This link turns a toy's crank motion into a walking step. Three pivots lie in one straight line; levels are outward from the linkage's inner face.

| Pivot | Place | Interface |
|---|---|---|
| Crank pin, acetal | 0 mm | 4.15 mm diameter at level 2.1, 4.0 mm at 9.5, shouldered at both ends |
| Elbow, steel pin | 20 mm | 2.6 mm, turning in this part; free from 2.1 to 6.05, a rocker's eye outside that |
| Beam, steel pin | 40 mm | fixed in this part: 2.0 mm tail, rolled rim 3.1 × 0.3 mm; its shoulder seats at 8.3, and the beam turns outside that |

- The rocker's eye has 3 mm radius and must pass freely.
- 155 turns a minute, dry.
- Design load: 5.7 N across the beam end with the link upright, when a leg is held.
- Visible, so translucent grey.
- 800,000 needed yearly.

The elbow wants the link near the inner face and the beam wants it further out, so the bar has to change level by about 3 mm. It does so between 7 and 12.5 mm past the elbow, beyond the rocker's eye. The mould's parting follows that step, and all bores lie in the opening direction.

Taken across the beam end, 5.7 N bends the bar beside the elbow's eye with 5.7 × 17 = 97 N mm. The bar is 4.2 × 3 mm, so the stress is about 12 MPa. Translucent grey polycarbonate carries that easily.

The crank eye uses the pin's full length, 7.3 mm, to keep the link from tilting. Its bore tapers with the pin and leaves 0.1 mm of play. The elbow bore is 2.68 mm.

At the top the hole is only 2.03 mm, for the pin's tail, with a recess of 3.6 × 0.45 mm behind. The rolled rim sits inside it and catches nothing.

The model, in CadQuery:

```python
"""Crank link. x = 0 is the elbow, with the crank pin at x = -20 and the beam pin at x = 20; z is the level."""

import math
import cadquery as cq

CRANK = 8
LINK = 2.5 * CRANK
HUB_LAYER = (2.15, 6)
CRANK_EYE_LAYER = (HUB_LAYER[0], 9.45)
TOP_LAYER = (5, 8.3)
BAR_W = 4.2
BAR_T = 3
BAR_SETBACK = 0.1
JOGGLE = (7, 12.5)
EYE_D = 6
PIN_D = 2.6
TAIL_HOLE_D = 2.03
RIM_RECESS = (3.6, 0.45)  # diameter and depth
CLOSE_PLAY = 0.1
PIN_PLAY = 0.08
LEAD = 0.3  # lead-in chamfer
DRAFT = 1
CRANK_PIN_D = (4.15, 4)


def slope(height, degrees=DRAFT):
    return abs(height) * math.tan(math.radians(degrees))


def turned(*profile):
    """A solid of revolution about z from (radius, z) points."""
    return cq.Workplane("XZ").polyline(profile).close().revolve(360, (0, 0, 0), (0, 1, 0))


def barrel(d, z0, z1, waist):
    """A boss with draft both ways from its widest plane, and broken edges."""
    r0, r1, edge = d / 2 - slope(waist - z0), d / 2 - slope(z1 - waist), 0.2
    return turned((0, z0), (r0 - edge, z0), (r0, z0 + edge), (d / 2, waist), (r1, z1 - edge), (r1 - edge, z1), (0, z1))


def bore(d0, z0, d1, z1, lead=LEAD):
    """A hole from z0 to z1, with a lead-in at z0."""
    step = math.copysign(lead, z1 - z0)
    return turned((0, z0), (d0 / 2 + lead, z0), (d0 / 2, z0 + step), (d1 / 2, z1), (0, z1))


def strut(points, wide, deep, edge):
    """A bar with chamfered edges and upright sides along a bent line in the XZ plane."""
    points = [cq.Vector(*p) for p in points]
    ways = [(b - a).normalized() for a, b in zip(points, points[1:])]
    bends = [0, *[max(wide, deep) / 2 * math.tan(a.getAngle(b) / 2) + 0.15 for a, b in zip(ways, ways[1:])], 0]
    w, d = wide / 2, deep / 2
    section = [
        (w - edge, d), (w, d - edge), (w, edge - d), (w - edge, -d),
        (edge - w, -d), (-w, edge - d), (-w, d - edge), (edge - w, d),
    ]
    across = cq.Vector(0, 1, 0)
    rings = []
    for a, b, way, start, end in zip(points, points[1:], ways, bends, bends[1:]):
        up = way.cross(across)
        for centre in (a + way * start, b - way * end):
            rings.append([centre + across * u + up * v for u, v in section])

    outlines = [rings[0], rings[-1]]
    for r0, r1 in zip(rings, rings[1:]):
        for i in range(len(section)):
            outlines.append([r0[i - 1], r0[i], r1[i], r1[i - 1]])
    faces = [cq.Face.makeFromWires(cq.Wire.makePolygon(o, close=True)) for o in outlines]
    return cq.Workplane(obj=cq.Solid.makeSolid(cq.Shell.makeShell(faces)))


LOWER_Z, UPPER_Z = HUB_LAYER[0] + BAR_SETBACK + BAR_T / 2, TOP_LAYER[1] - BAR_SETBACK - BAR_T / 2


def link_line(start):
    return [(start, 0, LOWER_Z), (JOGGLE[0], 0, LOWER_Z), (JOGGLE[1], 0, UPPER_Z), (LINK, 0, UPPER_Z)]


def pin_eye(layer):
    return bore(PIN_D + PIN_PLAY, layer[1], PIN_D + PIN_PLAY, layer[0])


def pin_seat(layer, lead=0.1):
    """The hole for a rivet's tail: its shoulder stops on the face, and its rim is rolled over in the recess at the back."""
    (back, face), (d, deep), r = layer, RIM_RECESS, TAIL_HOLE_D / 2
    return turned((0, back), (d / 2, back), (d / 2, back + deep), (r, back + deep), (r, face - lead), (r + lead, face), (0, face))


def make_crank_link():
    (root, tip), (start, end) = CRANK_PIN_D, CRANK_EYE_LAYER
    return (
        strut(link_line(-LINK), BAR_W, BAR_T, 0.4)
        .union(barrel(EYE_D, *HUB_LAYER, LOWER_Z))
        .union(barrel(EYE_D, *TOP_LAYER, UPPER_Z).translate((LINK, 0, 0)))
        .cut(pin_eye(HUB_LAYER))
        .cut(pin_seat(TOP_LAYER).translate((LINK, 0, 0)))
        .union(barrel(root + 2.6, start, end, LOWER_Z).translate((-LINK, 0, 0)))
        .cut(bore(root + CLOSE_PLAY, start, tip + CLOSE_PLAY, end).translate((-LINK, 0, 0)))
    )


result = make_crank_link()
```
